- Seven cables and hoses enter a robot's forearm along its roll axis and twist as it rolls. This part holds the grommet that grips them at the rear, so that the bends behind it never move.
- The grommet fits a 28 mm hole on the roll axis and has a groove for 3 mm sheet.
- Two posts, 8 mm across flats with M5 threads in their ends, stand 42 mm above and 42 mm below the axis. A belt pulley turns between them, in front of the part.
- On one side the same lines come past, 47 mm from the axis.
- Pull along the lines: up to 50 N.
- It sits inside a closed housing. One per robot, 150 a year.

Two posts astride a pulley ask for a bridge, and the grommet's groove asks for 3 mm sheet. A laser-cut strip of 5052, 3.04 mm thick, is both.

The strip is 98 mm long and 40 mm wide, with ends rounded to 14 mm. The screw holes are 5.5 mm. The width leaves 6 mm of metal on each side of the 28 mm bore, and 27 mm between the strip and the lines that pass beside it.

The weakest section runs through the bore. With 50 N in the middle of the 84 mm span the moment is 1,050 N mm. The two 6 mm webs carry it with about 57 MPa, well under yield.

Tumbling rounds the edges that touch rubber and cables. Aluminium inside a closed housing needs no coating, so it stays bare.

The model, in build123d:

```python
"""Grip plate."""

from build123d import *

SHEET = 3.04
CLEAR = {3: 3.4, 4: 4.5, 5: 5.5, 6: 6.6, 8: 9, 10: 11, 12: 13.5, 16: 18}
CENTRE = [(0, 0)]


def corners(x, y):
    return [(x, y), (-x, y), (-x, -y), (x, -y)]


GRIP_HOLE = 28
GRIP_PLATE = (40, 98)
GRIP_POSTS = [(0, -42), (0, 42)]


def spun(points):
    """A solid of revolution about z from (r, z) points."""
    return Solid.revolve(Face(Wire.make_polygon([(r, 0, z) for r, z in points])), 360, Axis.Z)


def rod(d, z0, z1, d1=None):
    return spun([(0, z0), (d / 2, z0), ((d1 or d) / 2, z1), (0, z1)])


def put(plane, solid, spots=CENTRE, mode=Mode.ADD):
    add([solid.moved(plane.location * Pos(x, y)) for x, y in spots], mode=mode)


def take(plane, solid, spots=CENTRE):
    put(plane, solid, spots, Mode.SUBTRACT)


def rounded(points):
    """A polygon from (x, y) or (x, y, corner radius) points."""
    outline = Face(Wire.make_polygon([p[:2] for p in points]))
    for x, y, r in (p for p in points if len(p) == 3):
        outline = outline.fillet_2d(r, [outline.vertices().sort_by_distance((x, y, 0))[0]])
    return outline if outline.normal_at().Z > 0 else -outline


def oblong(w, h, r):
    return rounded([(x, y, r) for x, y in corners(w / 2, h / 2)])


def prism(outline, high, taper=0):
    """An outline raised along z; with a taper, it narrows by that angle."""
    return Solid.extrude_taper(outline, (0, 0, high), taper) if taper else Solid.extrude(outline, (0, 0, high))


def flat_piece(outline, thick):
    put(Plane.XY, prism(outline, thick))


def cut_holes(spots, d):
    take(Plane.XY, rod(d, -1, 10), spots)


with BuildPart() as plate:  # holds the forearm's lines still behind the belt pulley
    flat_piece(oblong(*GRIP_PLATE, 14), SHEET)
    cut_holes(CENTRE, GRIP_HOLE)
    cut_holes(GRIP_POSTS, CLEAR[5])

result = plate.part
```
